Design the frame that walls the arc chamber of a 500 A battery fuse. Two identical frames lie face to face and clasp a copper link at their joint.

From the frame's centre, x lengthwise:
- Link: 1.2 mm thick. Its blades are 19.5 mm wide, start at x = ±6.5 with 2 mm corner chamfers, and run out past both ends. A neck 2.8 mm wide joins them.
- Eyelets: 2.5 mm shank at (±10.8, ±7.3).
- Outer face: a cover 36.5 x 22.4 mm with R0.5 corners, and a centred mica oblong, 23 x 12 mm, that must rest on the frame all round.

Keep at least 0.8 mm of air between neck and mica. The blades reach about 145 °C where they touch the frame when the fuse carries 750 A, as it must for an hour. The neck melts with an arc and about 10 bar. Silicone sealant fills the joints. We need 200,000 a year.

Arc, heat and clamping together point to a thermoset: GPO-3 glass laminate, 1.5 mm thick. That puts the mica 0.9 mm from the neck.

The chamber is an oblong hole of 20 x 9 mm. It leaves 1.5 mm all round for the mica to rest on, keeps the wall 3.1 mm from the neck, and runs 3.5 mm past each blade's inner end, where the copper is hottest.

Each blade gets a pocket 0.6 mm deep, half the copper, so the lands of the two frames meet and close the chamber. Pockets are 19.9 mm wide and start at x = ±6.3, which leaves 0.2 mm round the blade for sealant. Their R2.5 corners suit a router and clear the blade's chamfers by 0.18 mm.

Because the pockets go only part way through, the frame is routed from panels, pockets up, in one set-up. The eyelet holes are 2.7 mm.

The part in CadQuery (millimetres):

```python
"""Spacer. Two lie face to face: their pockets clasp the blades, and their lands meet and wall the arc chamber."""

import cadquery as cq

BLADE_W = 19.5
LINK_T = 1.2
NECK_L = 13  # between the roots
BODY_L = 36.5
BODY_W = 22.4
BODY_R = 0.5
SPACER_T = 1.5
CHAMBER_L = 20  # keeps the laminate off the hot middle of each root
CHAMBER_W = 9
PLAY = 0.4  # of the link in its pockets, filled with sealant
POCKET_W = BLADE_W + PLAY
POCKET_X = (NECK_L - PLAY) / 2
POCKET_R = 2.5
POCKET_DEPTH = LINK_T / 2  # +-0.1: sealant fills what is left, at the lands or at the link
EYELET_PITCH_X = 21.6
EYELET_PITCH_Y = 14.6
HOLE_D = 2.7
EYELET_CENTRES = [(i * EYELET_PITCH_X / 2, j * EYELET_PITCH_Y / 2) for i, j in ((-1, -1), (-1, 1), (1, 1), (1, -1))]


def plate(thickness):
    """The outline and the four holes that all laminate plates share."""
    return (
        cq.Workplane("XY")
        .rect(BODY_L, BODY_W)
        .extrude(thickness)
        .edges("|Z")
        .fillet(BODY_R)
        .pushPoints(EYELET_CENTRES)
        .circle(HOLE_D / 2)
        .cutThruAll()
    )


chamber = cq.Workplane("XY").slot2D(CHAMBER_L, CHAMBER_W).extrude(SPACER_T)

# a pocket for each root, open at the plate's end
pocket_centre = BODY_L / 2 + POCKET_X
pockets = (
    cq.Workplane("XY", origin=(0, 0, SPACER_T))
    .pushPoints([(-pocket_centre, 0), (pocket_centre, 0)])
    .rect(BODY_L, POCKET_W)
    .extrude(-POCKET_DEPTH)
    .edges("|Z")
    .fillet(POCKET_R)
)

result = plate(SPACER_T).cut(chamber).cut(pockets)
```
